In a multi-plate brake the thicknesses of thirteen plates and discs add up, so the height of the finished pack varies by 1.5 mm either way. The piston must nevertheless have 1.5 mm of free travel. One part between piston and pressure plate has to make up the difference; it is chosen when the pack has been measured. 120 brakes a year.

- Nominal space between the two flat faces: 2 mm.
- The piston's face is 123.85 across, with a 30 mm bore. The pressure plate's bore is 74.
- Three M5 screws join plate to piston at radius 46, 120° apart.
- Columns and springs stand around it, with their nearest edges at radius 64.
- The piston pushes with up to 6.07 kN.

A flat ring does this job, kept in thicknesses from 0.5 to 3.5 mm, with 2 mm as the middle size. It is laser-cut from S235 sheet, so each thickness needs only another sheet and no tool.

The bore is 74, the same as the pressure plate's, since metal further in would support nothing. The outside is 120, which keeps the ring under the piston's face and 4 mm away from columns and springs.

That leaves about 7,000 mm² between the faces. 6.07 kN on it is 0.9 MPa, so the ring won't set and the chosen travel stays as measured.

Three 6 mm holes at radius 46 let the M5 screws through with 0.5 mm a side. The screws also hold the ring in place. There are 6 mm of metal between each hole and the bore.

The part in build123d (millimetres):

```python
"""Brake shim."""

from math import cos, radians, sin
from build123d import *

PACK_BORE = 74
PRESSURE_SCREW_R = 46
SHIM_D, SHIM_T = 120, 2  # picked from 0.5 to 3.5 thick by the pack's measured height, before the lid goes on
SPRING_ANGLES = (0, 120, 240)
LOW = (Align.CENTER, Align.CENTER, Align.MIN)


def polar(r, angle, *z):
    return (r * cos(radians(angle)), r * sin(radians(angle)), *z)


def ring(outside, bore, length, edge=None):
    with BuildPart() as part:
        Cylinder(outside / 2, length, align=LOW)
        Hole(bore / 2)
        if edge:
            chamfer(part.edges().filter_by(GeomType.CIRCLE), edge)
    return part.part


with BuildPart() as part:
    add(ring(SHIM_D, PACK_BORE, SHIM_T))
    with Locations(*[polar(PRESSURE_SCREW_R, a) for a in SPRING_ANGLES]):
        Hole(3)

result = part.part
```
